Both landing legs on one side of a quadcopter plug into this piece under the frame's 1.5 mm lower plate. From a datum on the plate's underside midway between the legs (x outward, y along the body), the 12 mm legs start at y ±46, splayed 10° outward, each with a locking groove 14 mm down that a hex key must reach from below, between the legs and at 45° to them; M3 threads in strong blocks above the plate lie at (-18, ±70.4) and (-9.9, ±46), and two screw heads, 5.7 x 1.65 mm, stick down at (-1.7, ±54.1). The skid lies 36.4 mm out and 206.5 mm down and takes 110 N upward or 50 N inward; the legs must come out for repair, and 200 brackets are needed a year.

The inward landing is the worst: 50 N x 206.5 mm = 10.3 N m, too much for thin sheet. So the bracket reaches for the strong blocks with two wings, 4 mm thick, each with a finger to the far thread. Each wing carries 5.2 N m. At its screw hole 12.6 mm of width is left, and 5,200 / 33.6 mm³ gives about 155 MPa, which 7075-T6 bears with ease.

It is milled from solid, because the leg bores stand 10° off square to the plate's face. Each bore is 12.1 mm wide and 20 mm deep in a 16 mm boss, with a chamfered mouth to find the leg. A set screw enters each at 45° through a lug whose corner is bevelled, so that the drill starts square.

Shallow reliefs, 6.5 mm wide and 1.9 mm deep, clear the two screw heads. A bar 8 mm wide ties the bosses together.

CAD program (build123d, mm):

```python
"""Leg bracket. Holds both legs of one side.
The origin is on the plate's underside, midway between the legs. z runs up along the legs, so the plate's face is tilted 10 degrees about y."""

import math
from build123d import *

WAIST_Z = 230  # arm axes above the ground
ARM_ANGLES = (45, 135, 225, 315)
M3_CLEAR = 3.4
PLATE_T = 1.5
GAP_HALF = 14.5
DECK_Z = GAP_HALF + PLATE_T
SOCKET_R = 94
SOCKET_SCREW_Z = (-6, -17.5)
SOCKET_SCREW_T = 11.5
LEG_D = 12
LEG_SPLAY = 10
LEG_Y = 46
SKID_X = 108.5
TEE_D = 15
SKID_Z = TEE_D / 2
LEG_RUN = (WAIST_Z - DECK_Z - SKID_Z) / math.cos(math.radians(LEG_SPLAY))  # skid axis to lower plate
LEG_TOP_X = SKID_X - LEG_RUN * math.sin(math.radians(LEG_SPLAY))
BRACKET_W, BRACKET_T, BRACKET_H, BRACKET_FLOOR = 16, 4, 24, 4
BRACKET_LUG, BRACKET_BEVEL, BRACKET_FILLET, BRACKET_RELIEF = (8, 31), 7, 5.5, (6.5, 1.9)  # lug: width, inner end
WING_REACH, WING_STEP, WING_T, WING_FINGER = 22, 6.8, 4, (9, 75)  # inward from the legs, under the arm sockets; finger: width, end
BRACKET_BORE, BRACKET_MOUTH, LOCK_HOLE_L = LEG_D + 0.1, LEG_D + 1, 12
LEG_GROOVE_DEPTH = 2.4
LEG_GROOVE_Z = -14  # root of the groove that the set screw enters, from the lower plate
UP = (Align.CENTER, Align.CENTER, Align.MIN)


def turned(point, angle):
    c, s = math.cos(math.radians(angle)), math.sin(math.radians(angle))
    return (point[0] * c - point[1] * s, point[0] * s + point[1] * c, *point[2:])


def facing(origin, way, x=None):
    """A place whose z points along way."""
    return Location(Plane(origin, x_dir=x, z_dir=way))


SOCKET_SCREWS = [turned((SOCKET_R + z, s * SOCKET_SCREW_T), a) for a in ARM_ANGLES for z in SOCKET_SCREW_Z for s in (1, -1)]
BRACKET_SCREWS = [p for p in SOCKET_SCREWS if WING_STEP < LEG_TOP_X - abs(p[0]) < WING_REACH]
FLANK = LEG_GROOVE_DEPTH / 2
LEG_LOCKS = [facing((0, s * (LEG_Y - LEG_D / 2 + FLANK), LEG_GROOVE_Z + FLANK), (0, -s, -1), (1, 0, 0)) for s in (1, -1)]
WING_HOLES = [(x - LEG_TOP_X, y) for x, y in BRACKET_SCREWS if x > 0]
BRACKET_RELIEFS = [(x - LEG_TOP_X, y) for x, y in SOCKET_SCREWS if x > LEG_TOP_X - WING_STEP]  # for the heads of the socket screws


def bracket_plan():
    """The bar between the legs, with a wing and its finger at each end."""
    bar, inner, outer, finger = BRACKET_LUG[0] / 2, LEG_Y - BRACKET_W / 2, LEG_Y + BRACKET_W / 2, WING_FINGER[0] - WING_REACH
    with BuildSketch() as plan:
        Polygon((bar, 0), (bar, LEG_Y), (0, outer), (finger, outer), (finger, WING_FINGER[1]), (-WING_REACH, WING_FINGER[1]), (-WING_REACH, inner), (-bar, inner), (-bar, 0), align=None)
        fillet([v for v in plan.vertices() if (v.X, v.Y) in ((finger, outer), (-bar, inner))], BRACKET_FILLET)
        fillet([v for v in plan.vertices() if v.X == -WING_REACH or v.Y == WING_FINGER[1]], 4)
        add(leg_boss())
        mirror(about=Plane.XZ)
    return plan.sketch


def leg_boss():
    with BuildSketch() as boss:
        with Locations((0, LEG_Y)):
            Circle(BRACKET_W / 2)
        with Locations((0, BRACKET_LUG[1])):
            Rectangle(BRACKET_LUG[0], LEG_Y - BRACKET_LUG[1], align=(Align.CENTER, Align.MIN))
        fillet([v for v in boss.vertices() if abs(abs(v.X) - BRACKET_LUG[0] / 2) < 0.01 and v.Y > BRACKET_LUG[1] + 1], BRACKET_FILLET)
    return boss.sketch


top = Plane(Rot(0, LEG_SPLAY, 0))
with BuildPart() as bracket:
    with BuildSketch(Plane.XY.offset(-BRACKET_T)):
        add(bracket_plan())
    extrude(amount=3 * BRACKET_T)
    split(bisect_by=top, keep=Keep.BOTTOM)
    with BuildSketch(Plane.XY.offset(-BRACKET_H)):
        add(leg_boss())
        mirror(about=Plane.XZ)
    extrude(amount=BRACKET_H - BRACKET_T)
    for s in (1, -1):
        with Locations(Pos(0, s * BRACKET_LUG[1], -BRACKET_H) * Rot(45, 0, 0)):
            Box(BRACKET_W, BRACKET_BEVEL * math.sqrt(2), BRACKET_BEVEL * math.sqrt(2), mode=Mode.SUBTRACT)
    with Locations(*[facing((0, s * LEG_Y, -BRACKET_H), (0, 0, -1)) for s in (1, -1)]):
        CounterSinkHole(BRACKET_BORE / 2, BRACKET_MOUTH / 2, BRACKET_H - BRACKET_FLOOR, 90)
    with Locations(*LEG_LOCKS):
        Cylinder(1.5, LOCK_HOLE_L, align=UP, mode=Mode.SUBTRACT)
    with Locations(top.location * Pos(-WING_STEP, 0, -WING_T)):
        Box(WING_REACH, 2 * WING_FINGER[1] + 2, BRACKET_H, align=(Align.MAX, Align.CENTER, Align.MAX), mode=Mode.SUBTRACT)
    with Locations(*[top.location * Pos(x, y) for x, y in WING_HOLES]):
        Hole(M3_CLEAR / 2, WING_T)
    with Locations(*[top.location * Pos(x, y) for x, y in BRACKET_RELIEFS]):
        Hole(BRACKET_RELIEF[0] / 2, BRACKET_RELIEF[1])

result = bracket.part
```
